When a transformer's core and windings are lowered into their tank, nobody can see the bottom. Four pins on the tank floor must catch the core's two feet and centre them. Heights count from the floor's upper face.

The pins are welded upright at 145 mm either side of the tank's middle. The feet are 10 mm thick. Each hole is 23 mm wide, with a 90° countersink that opens to 33 mm underneath. The load may arrive 13 mm off centre. It must be held within 1.5 mm before the feet's undersides come down to 125 mm, where they pass between ribs with 10 mm to spare on each side. The feet come to rest at 8 mm. The core's clamps also pass the pins, with their edges 130 mm from the tank's middle.

About 730 kg hangs on the hoist. The pins stay in oil. Make 2400 a year.

The feet's holes and the ribs set this pin's outline. It is turned from S235 bar, which welds directly to the floor.

The shank is 20 mm thick, so a 23 mm hole has 1.5 mm of play all round. It also passes the clamps' edges with 145 - 10 - 130 = 5 mm to spare.

The tip is 6 mm across. A countersink 33 mm wide finds it from (33 - 6) / 2 = 13.5 mm off centre, just over the 13 asked for. From there a cone 20 mm long widens to the full shank, steep enough for the foot to slide down it.

The straight part ends 130 mm up. The narrow part of a foot's hole begins 5 mm above its underside, so the foot is fully centred when that underside is at 125 mm, exactly where the ribs begin. With the cone, the pin is 150 mm high.

The part in OpenSCAD (millimetres):

```openscad
// Floor pin.

$fn = 96;

PIN_D = 20;
PIN_H = 150;
PIN_TIP = 6;
PIN_TAPER = 20;

module floor_pin() {
    rotate_extrude()
        polygon([
            [0, 0],
            [PIN_D / 2, 0],
            [PIN_D / 2, PIN_H - PIN_TAPER],
            [PIN_TIP / 2, PIN_H],
            [0, PIN_H]
        ]);
}

floor_pin();
```
